- This part trips two inductive sensors at the ends of a robot's 300 mm lift.
- It rides on the outer face of a moving wall. Datum: the first of two M3 threads in that face, level with each other and 14 mm apart. The wall ends 22 mm from the datum, on the side of the second thread.
- The sensors are fixed, 45 mm from the datum on that same side. Their faces stand 3 mm off the wall's face; their range is 4 mm.
- The sensing spots are 317 mm apart in height. With the lift at the bottom of its travel, the lower one is 8.5 mm below the datum. Buffers stop the lift 3 mm beyond each end of its travel; each sensor should trip half way there.
- A fixed block begins 62 mm from the datum.
- Trip height must be adjustable at assembly.
- No load but its own weight. Clean room. 120 a year.

The height follows from the sensors. Over 300 mm of travel, and with 1.5 mm more at each end before a trip, the flag must be 317 - 300 - 3 = 14 mm high.

It is a flat strip, laser-cut from 1.9 mm stainless steel 304: metal for the inductive sensors, and with no coating to wear. On the wall's face it leaves 1.1 mm to the sensors, well within their range.

The strip is 61 mm long. It starts 7 mm before the first screw and ends 54 mm beyond it, so it covers the sensing line by 9 mm and stays 8 mm short of the fixed block. It reaches 32 mm past the wall's edge with nothing to carry.

Two upright slots, 3.4 mm wide, let it move 2 mm up or down before the screws are tightened.

The part in CadQuery (millimetres):

```python
"""Limit flag. Its slots set where the sensors trip.

The datum, the first thread, is at x = 68, y = 0; y points up, and z = 0 lies on the wall's face.
"""

import cadquery as cq

CLEAR = {3: 3.4, 4: 4.5, 5: 5.5, 6: 6.6, 8: 9}
FLAG_SCREWS = (68, 82)
FLAG = (61, 14, 1.9)

length, height, t = FLAG

slots = (
    cq.Workplane("XY")
    .pushPoints([(x, 0) for x in FLAG_SCREWS])
    .slot2D(4 + CLEAR[3], CLEAR[3], 90)
    .extrude(t)
)

result = (
    cq.Workplane("XY")
    .box(length, height, t, centered=(False, True, False))
    .edges("|Z")
    .fillet(2)
    .translate((FLAG_SCREWS[0] - 7, 0, 0))
    .cut(slots)
)
```
